- Turns a servo's rotation into the pull of two rods that close a gripper.
- Datum: servo horn's face z = 0, axis x = y = 0.
- Horn: 20 mm across, four M3 threads on a 14 mm circle, 45 degrees from the line of the rods' pins.
- Two M3 pins, opposite each other, 9.5 mm from the axis. The rods, 8.5 mm wide, sweep 0.16 mm above the crank's top, so nothing may stand proud there.
- With the gripper closed, a solid bar stands 12 mm from the axis on each side. The pins' line is then 37 degrees past square to the direction of those bars.
- Travel 111 degrees. At servo stall, 2.9 N m, each rod pulls with about 170 N on a 25 mm object, 275 N with the gripper closed and 405 N on a 32 mm object, the widest that it takes.
- Ten pieces a year.

What limits this piece is thickness: the pins are screws that stand on one end in it, under up to 405 N. I use 4.76 mm 5052-H32 plate, tapped right through. With about 4.2 mm of screw engaged, the thread's average bearing pressure is 405/(3 × 4.2) = 32 MPa. But the rod pulls 1.3 mm above the plate, 3.4 mm from the middle of that thread, and so tilts the screw: at the plate's top the pressure peaks at about 32 × (1 + 6 × 3.4/4.2) = 187 MPa. The plate's yield strength is about 190 MPa, which leaves no margin at stall. The gripper's servo must therefore keep its stored torque limit of 0.3 N m, which holds the pull to 42 N and the peak to about 19 MPa.

The outline is laser cut: a 23 mm disc, 0.5 mm inside the bars, with two ears 8 mm wide for the pins. The ears reach 13.5 mm from the axis, but with the gripper closed they are turned away from the bars and come only 9.7 mm towards them. Each leaves 2.5 mm of metal round its thread.

Because the rods sweep so close, the horn's screws are countersunk. Their 6.9 mm cones go 1.75 mm deep and leave 3 mm of plate below. About 1.8 mm remains between a cone and the nearest pin hole.

Holes and threads follow in a jig, then black anodising with the threads masked.

The part in build123d (millimetres):

```python
"""Crank."""

import math
from build123d import *

SIDES = (-1, 1)
M3_CLEAR = 3.4
HORN_PCD = 14
HORN_HOLES = [(x * HORN_PCD / 2 * math.cos(math.pi / 4), y * HORN_PCD / 2 * math.sin(math.pi / 4)) for x in SIDES for y in SIDES]
CRANK_D, CRANK_T, CRANK_R, CRANK_EAR, CRANK_SINK = 23, 4.76, 9.5, 8, 6.9


def crank_blank():
    with BuildPart() as blank:
        with BuildSketch() as outline:
            Circle(CRANK_D / 2)
            SlotCenterToCenter(2 * CRANK_R, CRANK_EAR)
            fillet(outline.vertices().filter_by(lambda v: abs(v.Y) > 1), 3)
        extrude(amount=CRANK_T)
    return blank.part


with BuildPart() as crank:
    add(crank_blank())
    with Locations((0, 0, CRANK_T)):
        with Locations(*HORN_HOLES):
            CounterSinkHole(M3_CLEAR / 2, CRANK_SINK / 2, counter_sink_angle=90)
        with GridLocations(2 * CRANK_R, 0, 2, 1):
            Hole(1.5)  # M3, for the rods' pins

result = crank.part
```
